Each spring clip of a bench stand is aimed by a 5 mm ball, and this piece is that ball and its connection to the clip. From the ball's centre, the two clamp plates that pinch it end at 5.25 mm, the clip's sheet tail begins at 10 mm, and its 3.5 mm bore is free up to 21 mm; the tail is crimped on. The plates are 3.7 mm apart at the seats and open to about 4.5 mm by 3.5 mm out. The clip carries 0.5 N at 57 mm, but a hand can push until the ball slips at 0.19 to 0.26 N m; 120,000 are needed a year, in reach of solder and flux.

At 120,000 a year a ball on a pin is worth heading rather than turning. I head the ball on C10C wire in two blows, with the dies parting at its equator. The seam they leave there runs across both plates' seats, so I roll the ball smooth as well as rolling the neck and a knurl, and then nickel-plate it.

The neck is 3 mm, because beside the ball the plates leave only 3.7 mm. It lasts just to 3.5 mm from the ball's centre, where the plates have opened enough for the full 3.5 mm stem to lean a little. At the slip limit the neck bears 260 N mm / 2.65 mm³ = 98 MPa.

The stem runs on to 21 mm, so 11 mm of it lies in the tail. The knurl there, drawn smooth, keeps the crimped tail from turning or pulling off. A lead-in, 0.3 mm deep and 0.8 mm long, starts it into the bore. The ball ends in a flat 1.6 mm across.

The part in FreeCAD (millimetres):

```python
"""Clip stud."""

from math import acos, cos, sin, sqrt

import FreeCAD as App
import Part
from FreeCAD import Vector

BALL_D, BALL_FLAT_D, NECK_D, NECK_R = 5, 1.6, 3, 0.5
STEM_D = 3.5
STEM_NECK_L, STEM_L, LEAD_W, LEAD_L = 3.5, 21, 0.3, 0.8  # neck between the plates, stem in the tail and lead-ins


def pointed(d, length):
    """The end of a shank with its lead-in, as (radius, z)."""
    return [(d / 2, length - LEAD_L), (d / 2 - LEAD_W, length)]


STEM_SHANK = [(NECK_D / 2, STEM_NECK_L), (STEM_D / 2, STEM_NECK_L), *pointed(STEM_D, STEM_L)]


def ball_arcs(neck_r, flat_d=BALL_FLAT_D):
    """Outline of a ball at the origin, from its flat end up, and of its blend into the neck."""
    r = BALL_D / 2
    slope = acos((neck_r + NECK_R) / (r + NECK_R))
    start = Vector(flat_d / 2, 0, -sqrt(r**2 - flat_d**2 / 4))
    joint = Vector(r * cos(slope), 0, r * sin(slope))
    center = Vector(neck_r + NECK_R, 0, (r + NECK_R) * sin(slope))
    middle = center - Vector(cos(slope / 2), 0, sin(slope / 2)) * NECK_R
    end = Vector(neck_r, 0, center.z)
    return [
        Part.Arc(start, Vector(r, 0, 0), joint).toShape(),
        Part.Arc(joint, middle, end).toShape(),
    ]


shank = STEM_SHANK
flat_d = BALL_FLAT_D
flat_z = -sqrt(BALL_D**2 - flat_d**2) / 2

arcs = ball_arcs(shank[0][0], flat_d)
neck_z = (BALL_D / 2 + NECK_R) * sin(acos((shank[0][0] + NECK_R) / (BALL_D / 2 + NECK_R)))
points = [(shank[0][0], neck_z), *shank, (0, shank[-1][1]), (0, flat_z), (flat_d / 2, flat_z)]
outline = Part.makePolygon([Vector(x, 0, z) for x, z in points])
profile = Part.Face(Part.Wire(arcs + outline.Edges))
stud = profile.revolve(Vector(0, 0, 0), Vector(0, 0, 1), 360)

result = Part.makeSolid(stud.Shells[0])
Part.show(result)
```
